To know whether it is under water, a pool robot measures the current between two metal contacts on its top panel, 94 mm apart; at 30,000 robots that makes 60,000 contacts a year. Each sits on a flat pad 6.5 mm across. From the pad's face a 3.1 mm hole goes down 3 mm and then widens to about 3.5 mm. A circuit board lies below, its upper face 12.9 mm under the pad, 1.6 mm thick, with a 3.2 mm hole to which the contact is soldered. It is bonded into the panel. The outside meets chlorinated or salt water and sun, and carries brief pulses of very small current.

This is a rivet-shaped pin: a head to touch the water, a shank to reach the board. I make it from 3 mm wire in 316, which stands pool water, and head it cold. The head holds as much metal as 5 mm of wire, an easy upset, and nothing is cut away as it would be in turning from 5.5 mm bar.

The head is 5.5 mm across and 1.5 mm high, so it stays within the 6.5 mm pad, and its edge is rounded by 0.6 mm for wet hands. The shank is 16 mm long. The board's lower face lies 14.5 mm down, so 1.5 mm stands out for the solder. A small taper at the tip finds the board's hole. Stainless takes solder poorly, so the tail is tinned.

The part in OpenSCAD (millimetres):

```openscad
// Water electrode.

$fn = 96;

electrode_d = 3;
electrode_length = 16;
electrode_head = [5.5, 1.5];  // diameter, height

head_round = 0.6;
tip_chamfer = [0.3, 0.4];  // radial, axial


// Half a section through the z axis, as (radius, z) corners.
module electrode_section() {
    r = electrode_d / 2;
    head = electrode_head[0];
    height = electrode_head[1];
    steps = $fn / 4;

    polygon(concat(
        [[0, height]],
        [for (i = [0 : steps])
            let (a = 90 - 90 * i / steps)
            [head / 2 - head_round + head_round * cos(a),
             height - head_round + head_round * sin(a)]],
        [
            [head / 2, 0],
            [r, 0],
            [r, tip_chamfer[1] - electrode_length],
            [r - tip_chamfer[0], -electrode_length],
            [0, -electrode_length]
        ]
    ));
}


module water_electrode() {
    rotate_extrude() electrode_section();
}


water_electrode();
```
